- Seals a rear-mounted D-sub connector against the inside of a submersible case. Datum: the connector's centre.
- Connector flange: 34 × 15 mm. Two collars, 4.4 mm across at x ±12.5, hold it 1.5 mm off the case floor.
- The shell between them is 17.8 × 9.3 mm and passes out through the floor with 0.15 mm of play.
- Mounting screws run through the collars into blind inserts; their holes in the floor are open to the water.
- The floor under the flange is sunk: a recess of 34.8 × 15.8 mm, 1.3 mm deep. The flange itself stays 0.2 mm above its rim.
- 1.5 m of water for 24 hours. Buy or make 500 a year, without a mould.

Water can come in round the shell and through both screw holes. One frame round all three stops it, and since the inserts are blind, the screws need no seals of their own.

The frame is cut by laser from silicone sheet, which needs no mould. Its opening is 29.6 × 9.6 mm. The collars reach 29.4 mm from end to end and the shell is 9.3 mm wide, so both just pass and locate the frame.

A band 2.2 mm wide makes the outside 34 × 14 mm. Under the flange it has half a millimetre to spread on each long side. At the ends it is flush with the flange; there the squeeze pushes it some 0.4 mm past the edge, up to the recess's wall, and the flange still grips 2.2 mm of it.

The sheet is 2 mm thick in a 1.5 mm gap, a squeeze of a quarter. The collars set that squeeze, however hard the screws are tightened. I estimate that 0.2 mm of it remains with the thinnest sheet and the tallest collars.

CAD program (CadQuery, mm):

```python
"""Connector gasket."""

import cadquery as cq

FLANGE_GASKET_T = 2
FLANGE_GASKET_INSIDE, FLANGE_GASKET_BAND = (29.6, 9.6, 2.3), 2.2  # a frame round shell and collars


def pad(length, width, r):
    return cq.Workplane("XY").rect(length, width).extrude(FLANGE_GASKET_T).edges("|Z").fillet(r)


(length, width, r), band = FLANGE_GASKET_INSIDE, FLANGE_GASKET_BAND
gasket = pad(length + 2 * band, width + 2 * band, r + band).cut(pad(length, width, r))

result = gasket
```
